- Large wheel of the fastest gear pair in a small servo; about 4,000 rpm, greased.
- Driven by an 8-tooth brass pinion, module 0.3, 20°, shift +0.45, at 7.05 mm centres. Ratio 4.875:1. Tooth load at stall 2 N.
- Datum: the wheel's underside. The driving teeth run from −0.4 to 1.3 mm.
- It must turn with a 9-tooth metal pinion, module 0.3, shift +0.45, whose teeth are turned down to 3.0 mm over the lowest 1.2 mm. The full teeth above form a shoulder.
- A fixed boss, 3.5 mm across, touches the underside. The floor round it is only 0.3 mm below.
- Another wheel passes at 1.6 mm.
- Up to 50 °C. 100,000 a year.

With only 2 N on the teeth there is no need for metal. I estimate 30 MPa at the tooth root, and acetal bears about 65. It also runs well against brass, so the wheel is moulded in one shot.

The ratio gives 39 teeth, and the shift of −0.45 answers the pinion's. The wheel is 12.0 mm across and 1.2 mm thick, the length of its seat, which leaves 0.4 mm under the wheel above.

The socket copies the nine turned-down teeth. It is 0.02 mm tight on their tops and clears their roots, so the press fit centres the wheel and the teeth carry the torque. Shoulder and boss keep it from creeping off.

With the floor 0.3 mm away, a gate's stub could rub. The gate therefore sits in a well 0.4 mm deep, 3.5 mm from the axis.

The part in FreeCAD (millimetres):

```python
"""First wheel."""

import math
import FreeCAD as App
import Part
from FreeCAD import Vector


class Teeth:
    def __init__(self, module, count, pressure, shift, addendum, thinning):  # the last three in modules; thinning gives the backlash
        self.module = module
        self.count = count
        self.pressure = pressure
        self.shift = shift
        self.addendum = addendum
        self.thinning = thinning


WHEEL_1 = Teeth(0.3, 39, 20, -0.45, 1.0, 0.14)
PINION_1 = Teeth(0.3, 9, 20, 0.45, 0.9, 0.06)
WHEEL_1_T = 1.2
FIRST_PINION_SEAT_D = 3.0
SEAT_TIGHT = 0.02
GATE_R = 3.5
WELL_D, WELL_FLOOR_D, WELL_DEEP = 1.4, 1.2, 0.4


def polar(radius, angle):
    return Vector(radius * math.cos(math.radians(angle)), radius * math.sin(math.radians(angle)), 0)


def tip_radius(teeth):
    return teeth.module * (teeth.count / 2 + teeth.shift + teeth.addendum)


def root_radius(teeth):
    return teeth.module * (teeth.count / 2 + teeth.shift - 1.25)


def gear_outline(teeth):
    """Involute teeth, radial under the base circle, with round roots; one tooth points along +X."""
    count, pressure = teeth.count, math.radians(teeth.pressure)
    base, root, tip = teeth.module * count / 2 * math.cos(pressure), root_radius(teeth), tip_radius(teeth)
    foot = root + 0.3 * teeth.module
    start = max(base, foot)
    thickness = math.pi / 2 + 2 * teeth.shift * math.tan(pressure) - teeth.thinning
    involute = lambda angle: math.tan(angle) - angle
    half = lambda r: math.degrees(thickness / count + involute(pressure) - involute(math.acos(base / r)))
    radii = [start + (tip - start) * f for f in (0, 0.1, 0.3, 0.6, 1)]
    step = 360 / count
    edges = []
    for k in range(count):
        at = k * step
        flanks = []
        for side in (-1, 1):
            flank = []
            if start > foot:
                line = Part.LineSegment(polar(foot, at + side * half(start)), polar(start, at + side * half(start)))
                flank.append(line.toShape())
            curve = Part.BSplineCurve()
            curve.interpolate([polar(r, at + side * half(r)) for r in radii])
            flank.append(curve.toShape())
            flanks.append(flank)
        edges += flanks[0]
        edges.append(Part.Arc(polar(tip, at - half(tip)), polar(tip, at), polar(tip, at + half(tip))).toShape())
        edges += reversed(flanks[1])
        edges.append(Part.Arc(polar(foot, at + half(start)), polar(root, at + step / 2), polar(foot, at + step - half(start))).toShape())
    return Part.Face(Part.Wire(edges))


def socket(teeth, seat_d, length):
    """A wheel's splined socket: it is tight on the tops of the pinion's turned-down teeth, and clears their roots."""
    seat = Part.makeCylinder((seat_d - SEAT_TIGHT) / 2, length)
    # the cylinder's seam goes between two teeth, so that it splits no tooth top
    seat = seat.rotated(Vector(0, 0, 0), Vector(0, 0, 1), 180 / teeth.count)
    splines = gear_outline(teeth).extrude(Vector(0, 0, length)).common(seat)
    return splines.fuse(Part.makeCylinder(root_radius(teeth) + 0.4 * teeth.module, length))


def gate_well(radius):
    """The well round a point gate, in a piece's underside at z = 0."""
    return Part.makeCone(WELL_D / 2, WELL_FLOOR_D / 2, WELL_DEEP, Vector(radius, 0, 0))


wheel = gear_outline(WHEEL_1).extrude(Vector(0, 0, WHEEL_1_T))
wheel = wheel.cut(socket(PINION_1, FIRST_PINION_SEAT_D, WHEEL_1_T))
wheel = wheel.cut(gate_well(GATE_R))

result = wheel
Part.show(result)
```
